- Links the drive nut of a pipetting head to the plate that carries its 96 pistons, and guides both up and down.
- Datum: middle of the piston array; x runs across the head.
- Below: piston plate, 109 x 92 mm. Piston heads stand 0.7 mm above it, within ±53 by ±35 mm. A sponge pad of 108 x 69 x 2 mm must press them down, squeezed by just that 0.7 mm. Four M4 x 25 screws from above, at (±45, ±40), go into threads in the plate; their tips stand out 5 mm below it and push the tip stripper.
- Above: a 30 mm square post with the drive nut, held by four M3 screws on a 14.85 mm square that reach 6 mm below the post.
- Drive screw: 8 mm across; at full draw its end is 7 mm below the post's foot.
- Guides: four fixed 6 mm rods at (±27, ±40), with bronze bushes 8 mm outside and 16 mm long. The piston plate has 8.4 mm holes that clear their lower ends.
- An M4 threaded rod at (34, 0) serves as the home flag, adjustable in height.
- Fixed arms stand at x = ±55.
- Thrust: up to 1 kN at the centre. 150 a year.

The pad has to be squeezed by an exact amount, so it lies in a slot as deep as its own 2 mm. Beside the slot, two 11 mm wide lands sit metal to metal on the piston plate, and the heads' 0.7 mm becomes the squeeze. The 70 mm slot runs out at both ends, so a cutter passes straight through.

The cap is milled from 6061-T6, 109 x 92 x 12 mm. A well 11 mm across and 8 mm deep takes the end of the drive screw at full draw, with 1 mm to spare.

Thrust enters in the middle. The worst case is that all of it leaves at the four corner screws, 90 mm apart: 1,000 × 90 / 4 / ((92 - 11) × 10² / 6) = 17 MPa, with the slot deducted.

The bushes are pressed into reamed 8 mm holes and held over 12 of their 16 mm. The flag's thread is tapped right through, so its height can be set.

The model, in OpenSCAD:

```openscad
// Piston cap.

$fn = 96;

PLATE = 12;
PITCH = 9;
HEAD_W = 67;
HEAD_D = 46;
EDGE_Y = 40;
INNER_PLATE = [2 * (HEAD_W - PLATE) - 1, 2 * HEAD_D];
CAP_T = 12;
PAD = [108, 69, 2];
PAD_SLOT = 70;
NUT_HOLES = 14.85;
NUT_BORE = 11;
SCREW_WELL = 8;
FLAG_X = 34;
BUSH = [8, 16];
CAP_SCREW_CLEARANCE = 4.5;  // M4
NUT_SCREW_D = 3;
EPS = 0.01;

function grid(w, h) = [for (i = [-1, 1], j = [-1, 1]) [i * w / 2, j * h / 2]];

RODS = grid(6 * PITCH, 2 * EDGE_Y);
CAP_SCREWS = grid(10 * PITCH, 2 * EDGE_Y);  // M4 x 25, into the piston plate
NUT_SCREWS = grid(NUT_HOLES, NUT_HOLES);

// Round holes at each place, from a height up through the top of the cap.
module holes(places, d, bottom = -EPS) {
    for (p = places)
        translate([p[0], p[1], bottom])
            cylinder(d = d, h = CAP_T + EPS - bottom);
}

module rounded(w, h, r) {
    offset(r = r)
        square([w - 2 * r, h - 2 * r], center = true);
}

difference() {
    linear_extrude(CAP_T)
        rounded(INNER_PLATE[0], INNER_PLATE[1], 3);

    translate([-INNER_PLATE[0] / 2 - EPS, -PAD_SLOT / 2, -EPS])
        cube([INNER_PLATE[0] + 2 * EPS, PAD_SLOT, PAD[2] + EPS]);

    holes(RODS, BUSH[0]);
    holes([[FLAG_X, 0]], 4);
    holes([[0, 0]], NUT_BORE, CAP_T - SCREW_WELL);
    holes(CAP_SCREWS, CAP_SCREW_CLEARANCE);
    holes(NUT_SCREWS, NUT_SCREW_D);
}
```
